In a control cabinet, two uprights, one near each side wall, carry a steel mounting plate with switchgear, up to 20 kg in all. This is one upright.

Sideways sizes run from the wall's outer face, heights from the top of the lower rail.

- Lower and upper rails: square steel tubes from 0 to 38.1 mm, with 893.8 mm clear between them. The upright joins both for good.
- The wall's folded edges reach in to 25 mm along both rails.
- The mounting plate is 3.04 mm thick and lies flat on the upright. Its three screws, M5 x 8, sit 55 mm from the datum, at heights of 116.9, 486.9 and 856.9 mm. They are driven from the plate's side, with no reach behind the upright for a nut.
- Equipment stands on the upright's side of the plate and begins 68.5 mm from the datum.
- 120 a year.

With no access for nuts, the upright itself must hold threads. An M5 x 8 screw has 5 mm left after the plate, so 4.76 mm S235 uses nearly all of it and gives almost six turns of thread.

The bar is a flat strip, 36 x 893.8 mm, that fills the height between the rails and is welded to both. It spans from 27 to 63 mm. The outer edge clears the wall's folds by 2 mm and still overlaps the rail by 11 mm for the weld. The inner edge leaves 8 mm beside the screw line and stays 5.5 mm short of the equipment.

The three holes therefore lie 10 mm off the strip's middle. Turned end for end the bar would put them at the wrong heights, so the other side takes the same strip turned over about its length.

A laser cuts the outline and the tapping holes in one go. A flat strip is soft against a push square to its face; the screwed-on plate shares that load.

CAD program (OpenSCAD, mm):

```openscad
/*
Backplate bar. Welded upright between the lower and the upper rail.

The origin is the middle of the strip, 45 mm from the wall's outer face and 446.9 mm above the top of the lower rail; x runs away from the wall, y up.
*/

$fn = 96;

FRAME_Z = 200;
TOP_Z = 1170;
TUBE = 38.1;
PLATE = 4.76;
FLOOR_Z = FRAME_Z + TUBE;
POST_L = TOP_Z - TUBE - FLOOR_Z;
DOOR_Z = FLOOR_Z + POST_L / 2;
BACKPLATE_Z = 725;
BACKPLATE_SCREW_Z = [-370, 0, 370];
BAR_W = 36;
BAR_HOLE_AT = 10;
eps = 0.01;

module flat(size, t, radius = 3) {
    linear_extrude(t)
        offset(r = radius)
            offset(delta = -radius)
                square(size, center = true);
}

BAR_HOLES = [for (z = BACKPLATE_SCREW_Z) [BAR_HOLE_AT, BACKPLATE_Z + z - DOOR_Z, 5]];

difference() {
    flat([BAR_W, POST_L], PLATE, 1);
    for (hole = BAR_HOLES)
        translate([hole[0], hole[1], -eps])
            cylinder(d = hole[2], h = PLATE + 2 * eps);
}
```
